The front bay of a warehouse robot has a 5 mm steel floor that sticks out ahead of a cross rib. Rental crews put a toe jack under its front edge. Two stiffeners, one on each side, have to carry that; 600 a year.

- Datum: x forward from the robot's centre, y sideways, z above ground.
- Floor top at z = 35, front edge at x = 522 where the stiffener runs.
- Cross rib: front face at x = 268, top at z = 92.
- An electronics tray ends at y = 166 and a caster guard begins at y = 179.
- Cables cross above at z = 90.
- Jack load: 450 N upward on each stiffener, 250 mm ahead of the cross rib.
- The chassis is a steel weldment, coated after welding.

The jack makes this a cantilever from the cross rib, with its moment rising evenly toward the root. A tapered upright plate fits that: 35 mm high at the rib and 15 at the front end.

With 5 mm of S355 the root sees 450 N x 250 mm = 112 N m on a section of 1,020 mm³, or 110 MPa, even if the floor it is welded to is ignored. Because of the taper the stress stays near that over the rear half, so no steel is idle there. On the same sum, a flat bar 15 high all along would see about 600 MPa at the root.

Five millimetres also fits the 13 mm lane between tray and caster guard with room for a weld. The plate ends at x = 515, just short of the floor's edge, and its front top corner is rounded at 5 mm. It is laser-cut and needs no other work before welding.

CAD program (CadQuery, mm):

```python
"""Bay rib, drawn lying flat: x is the robot's x, y is the height above ground, z the plate's thickness."""

import cadquery as cq

FLOOR_Z, FLOOR_T = 30, 5
FLOOR_TOP = FLOOR_Z + FLOOR_T
RIB_X = 260
RIB_T = 8
BAY_RIB_TOP = 70
BAY_RIB_T = 5

result = (
    cq.Workplane("XY")
    .polyline([
        (RIB_X + RIB_T, FLOOR_TOP),
        (515, FLOOR_TOP),
        (515, FLOOR_TOP + 15),
        (RIB_X + RIB_T, BAY_RIB_TOP),
    ])
    .close()
    .extrude(BAY_RIB_T)
    .edges(cq.selectors.NearestToPointSelector((515, FLOOR_TOP + 15, BAY_RIB_T / 2)))
    .fillet(5)
)
```
